This part joins a dial vacuum gauge to its line and carries everything else: 0.6 kg at most hangs on it.

Heights are from the sealing face, on the stem's axis. Below, it screws into an M20 x 1.5 port with a 17 mm spanner and seals on a flat washer, centred by a spigot 6 mm across and 3 mm long. The case wall crosses at 35 mm, with a slot 21.4 mm wide.

A flat bronze tube, 16 mm front to rear and 4.6 mm high, enters from the left at 47 mm. Its centre is 0.5 mm behind the axis and its end 2.5 mm left of it. It must be joined vacuum tight, with a passage of at least 2 mm from the port.

The movement's plate bears 8.5 mm in front of the axis and the case 9.5 mm behind it. Each is held by two M4 screws, at 52 and 60.5 mm.

Air or nitrogen down to 1 mbar, -50 to +60 °C. 20,000 a year.

One piece has to be thread, spanner grip, vacuum passage and bracket. Free-cutting brass suits all four: it turns and taps quickly and takes solder. It is turned from bar, then milled.

The 17 mm hexagon measures only 19.6 mm over its corners, less than the thread, so it cannot serve as a sealing shoulder. The seal is therefore the flat ring round the spigot. Above the hexagon a 21 mm collar fills the case's slot.

The top is milled to a block 13 mm wide and 18 mm deep, whose front and rear faces seat the movement and the case. A pocket in its left side, 4 mm deep, holds the tube with 0.1 mm all round for solder. The 21 mm round takes off the block's rear corner, so there the pocket's outermost 0.5 mm is open and the solder has 3.5 mm of lap.

A 3.5 mm bore rises from the tip and meets a 2.5 mm cross hole from the pocket's floor. The M4 threads are 7 mm deep from each face. The lower pair stays 1.6 mm from the pocket, so no screw hole opens into the vacuum.

The part in OpenSCAD (millimetres):

```openscad
// Socket. z = 0 is the spigot's tip, 3 mm below the sealing face; the front is -y.
// STEM_TIP and SOCKET_SCREWS are heights from the pointer's axis.

$fn = 96;
eps = 0.01;

STEM_Z = -29.5;
STEM_TIP = -88;
THREAD_D = 20;
SPIGOT_D = 6;
BORE_D = 3.5;
RELIEF_D = 17.7;
HEX_AF = 17;
SOCKET_D = 21;
SPIGOT_END = 3;
THREAD_END = 17.5;
HEX_START = 20.5;
HEX_END = 35;
BLOCK_START = 43;
SOCKET_L = 67.5;
BLOCK_W = 13;
BLOCK_FRONT = 8.5;
BLOCK_REAR = 9.5;
SOCKET_SCREWS = [-33, -24.5];
SOCKET_TAP_DEPTH = 7;
POCKET_FLOOR = 2.5;
SOLDER_GAP = 0.1;
PORT_D = 2.5;
TUBE_R = 38;
TUBE_W = 16;
TUBE_H = 4.6;
TUBE_Z = STEM_Z + (BLOCK_FRONT - BLOCK_REAR) / 2;

SOCKET_SECTION = [
    [0, 0], [SPIGOT_D / 2 - 0.4, 0], [SPIGOT_D / 2, 0.4], [SPIGOT_D / 2, SPIGOT_END],
    [THREAD_D / 2 - 1.1, SPIGOT_END], [THREAD_D / 2, SPIGOT_END + 1.1],
    [THREAD_D / 2, THREAD_END], [RELIEF_D / 2, THREAD_END],
    [RELIEF_D / 2, HEX_START], [THREAD_D / 2, HEX_START],
    [THREAD_D / 2, HEX_END], [SOCKET_D / 2, HEX_END],
    [SOCKET_D / 2, SOCKET_L], [0, SOCKET_L]
];
PORT_HEIGHT = -TUBE_R - STEM_TIP;
BORE_DEPTH = PORT_HEIGHT + 0.5;

// A round body from its half section: [r, z].
module revolved(points) {
    rotate_extrude() polygon(points);
}

module hex_cutter() {
    translate([0, 0, HEX_START])
        linear_extrude(HEX_END - HEX_START)
            difference() {
                circle(r = SOCKET_D);
                rotate(30) circle(r = HEX_AF / 2 / cos(30), $fn = 6);
            }
}

module block_cutter() {
    translate([0, 0, BLOCK_START])
        linear_extrude(SOCKET_L)
            difference() {
                circle(r = SOCKET_D);
                translate([0, STEM_Z - TUBE_Z])
                    square([BLOCK_W, BLOCK_FRONT + BLOCK_REAR], center = true);
            }
}

module slot(length, width) {
    hull()
        for (side = [-1, 1])
            translate([side * (length - width) / 2, 0]) circle(d = width);
}

module tube_pocket() {
    translate([-POCKET_FLOOR - BLOCK_W, STEM_Z - TUBE_Z, PORT_HEIGHT])
        rotate([90, 0, 90])
            linear_extrude(BLOCK_W)
                slot(TUBE_W + 2 * SOLDER_GAP, TUBE_H + 2 * SOLDER_GAP);
}

module port() {
    translate([-POCKET_FLOOR - eps, STEM_Z - TUBE_Z, PORT_HEIGHT])
        rotate([0, 90, 0])
            cylinder(d = PORT_D, h = POCKET_FLOOR + eps);
}

// M4 from both sides
module screw_hole() {
    rotate([90, 0, 0]) {
        translate([0, 0, -BLOCK_REAR])
            cylinder(d = 3.3, h = BLOCK_REAR + BLOCK_FRONT);
        translate([0, 0, -BLOCK_REAR - eps])
            cylinder(d = 4, h = SOCKET_TAP_DEPTH + eps);
        translate([0, 0, BLOCK_FRONT - SOCKET_TAP_DEPTH])
            cylinder(d = 4, h = SOCKET_TAP_DEPTH + eps);
    }
}

module socket() {
    difference() {
        revolved(SOCKET_SECTION);
        hex_cutter();
        block_cutter();
        revolved([[0, -eps], [BORE_D / 2, -eps], [BORE_D / 2, BORE_DEPTH],
                  [0, BORE_DEPTH + 0.3 * BORE_D]]);
        tube_pocket();
        port();
        for (y = SOCKET_SCREWS)
            translate([0, 0, y - STEM_TIP]) screw_hole();
    }
}

socket();
```
